At the back of a hollow-shaft robot drive, one piece must house the brake, hold two resolvers and carry the circuit board. Distances run backward from its front face.

- Front: the motor's end, 122 mm across, with four M3 screws on a 116 mm circle at 45°. A step 91 mm across and 1.5 mm high centres the piece.
- Brake: 90 mm across, ending at 17.5 mm.
- Resolver stators, bonded in: 66 mm across from 18.5 to 26.5 mm, and 58 mm from 29 to 37 mm. An outlet block 8 mm wide on each must fix its angle.
- A bush of 32 mm outside diameter, on the axis, steadies a slowly turning tube.
- Board: three M3 screws and an earth post on a 46 mm circle at the back. Seen from behind, anticlockwise and with the outlets at 90°, the screws are at 36°, 154° and 270° and the post at 12°. The post earths the drive.
- Cable saddle: one radial M3 at 29 mm, opposite the outlets.
- The leads are already attached when the piece goes on.
- 120 a year.

Two resolvers, a bush and the centring step must share one axis, so this is a turned piece. The bores shrink from the front, 91, 66, 58 and 32 mm, and can all be cut in one clamping.

I use 6061 and leave it bare: the earth post needs metal contact, and anodising would insulate it.

A 3 mm flange takes the four screws. Over the brake the wall is 2 mm. Behind it the outside drops to 80 mm, which leaves 7 mm round the larger resolver. The floor is 5 mm thick, holds the bush and takes the board's and the post's M3 threads right through.

An 8 mm slot runs from the front edge to the second resolver. It is open at the front, so the cup slides on past leads that are already attached, and its sides hold both outlet blocks at their angle. The saddle's thread lies opposite. The whole cup is 43.5 mm long.

The part in CadQuery (millimetres):

```python
"""Large rear cup. Its front face lies at z = -85.5, and its back at z = -129."""

import math
import cadquery as cq

LEAD = 0.5  # lead-in chamfer
BOND = 0.04  # play of a bonded seat
CLEAR = {3: 3.4, 4: 4.5, 5: 5.5, 6: 6.6, 12: 13.5}
SHIELD_STEP, CUP_FLANGE, CUP_SCREWS_AT = 1.5, 3, 45
MOTOR_WALL = 6
BOARD_CIRCLE = 46
BOARD_SCREWS_AT = (36, 154, 270)  # uneven, so that the board fits one way only
EARTH_POST_AT = 12
SLOT_WIDE = 8  # the rear cup's slot is open to its mouth, so that the cup passes the leads
OUTLET_LONG = 3  # where the lead leaves a resolver; this block clocks it in the slot

gear_long = 42
bearing_wide = 6
stator_d, stack = 110, 27
end_turn = 3.5  # of coils that are each wound on one tooth
brake_d, brake_long = 90, 16
resolver_d = (66, 58)  # on the rotor shaft, on the cable tube
resolver_long = 8
cup_d, cup_floor = 80, 5
tube_d = 29

web_z = -gear_long - 1.5
stack_z = web_z - 0.5 - end_turn
stack_back = stack_z - stack
shield_z = stack_back - end_turn - 1
brake_z = shield_z - bearing_wide - 2
cup_z = brake_z + SHIELD_STEP
brake_back = brake_z - brake_long
resolver_z = (brake_back - 1, brake_back - 3.5 - resolver_long)
resolver_back = tuple(z - resolver_long for z in resolver_z)
bush_z = resolver_back[1] - 1.5
back = bush_z - cup_floor
motor_d = stator_d + 2 * MOTOR_WALL
motor_circle = stator_d + MOTOR_WALL
bush_d = tube_d + 3
slot_floor, slot_end = resolver_d[1] / 2 - 1, resolver_z[1] - 1 - OUTLET_LONG


def polar(r, degrees):
    return r * math.cos(math.radians(degrees)), r * math.sin(math.radians(degrees))


def chamfered(points):
    """An outline of (r, z) or (r, z, chamfer), with its chamfers drawn out."""
    out = []
    for before, here, after in zip(points[-1:] + points[:-1], points, points[1:] + points[:1]):
        if len(here) == 2:
            out.append(here)
            continue
        for other in (before, after):
            share = here[2] / math.dist(here[:2], other[:2])
            out.append((here[0] + (other[0] - here[0]) * share, here[1] + (other[1] - here[1]) * share))
    return out


outside, inside = brake_d / 2 + 2.5, (brake_d + 1) / 2
first, second = ((d + BOND) / 2 for d in resolver_d)
bush = bush_d / 2

rear_cup_section = [
    (inside, cup_z, 0.3),
    (motor_d / 2, cup_z, 0.3),
    (motor_d / 2, cup_z - CUP_FLANGE, 0.3),
    (outside, cup_z - CUP_FLANGE),
    (outside, brake_back - 2.5, LEAD),
    (cup_d / 2, brake_back - 2.5),
    (cup_d / 2, back, LEAD),
    (bush, back, 0.3),
    (bush, bush_z),
    (second - 1, bush_z),
    (second - 1, resolver_back[1]),
    (second, resolver_back[1]),
    (second, resolver_back[0], LEAD),
    (first, resolver_back[0]),
    (first, brake_back - 0.5, LEAD),
    (inside, brake_back - 0.5),
]

part = cq.Workplane("XZ").polyline(chamfered(rear_cup_section)).close().revolve(360, (0, 0, 0), (0, 1, 0))

# Screw holes in the flange
part = (
    part.copyWorkplane(cq.Workplane("XY", origin=(0, 0, cup_z)))
    .polarArray(motor_circle / 2, CUP_SCREWS_AT, 360, 4)
    .circle(CLEAR[3] / 2)
    .cutBlind(-CUP_FLANGE)
)

# Threads for the board and its earth post, right through the floor
board_plane = cq.Plane(origin=(0, 0, back), xDir=(-1, 0, 0), normal=(0, 0, -1))
part = (
    part.copyWorkplane(cq.Workplane(board_plane))
    .pushPoints([polar(BOARD_CIRCLE / 2, angle) for angle in (*BOARD_SCREWS_AT, EARTH_POST_AT)])
    .circle(3 / 2)
    .cutBlind(-6.2)
)

# Saddle's thread, opposite the slot; the cut begins 1 above the curved face
part = (
    part.copyWorkplane(cq.Workplane("XZ", origin=(0, -cup_d / 2 - 1, resolver_z[1])))
    .circle(3 / 2)
    .cutBlind(-((cup_d - resolver_d[1]) / 2 + 0.5 + 1))
)

# Slot for the leads
slot_front = cup_z + SLOT_WIDE / 2 + 1
part = (
    part.copyWorkplane(cq.Workplane("XZ", origin=(0, slot_floor, (slot_front + slot_end) / 2)))
    .slot2D(slot_front - slot_end + SLOT_WIDE, SLOT_WIDE, 90)
    .cutBlind(-motor_d / 2)
)

result = part
```
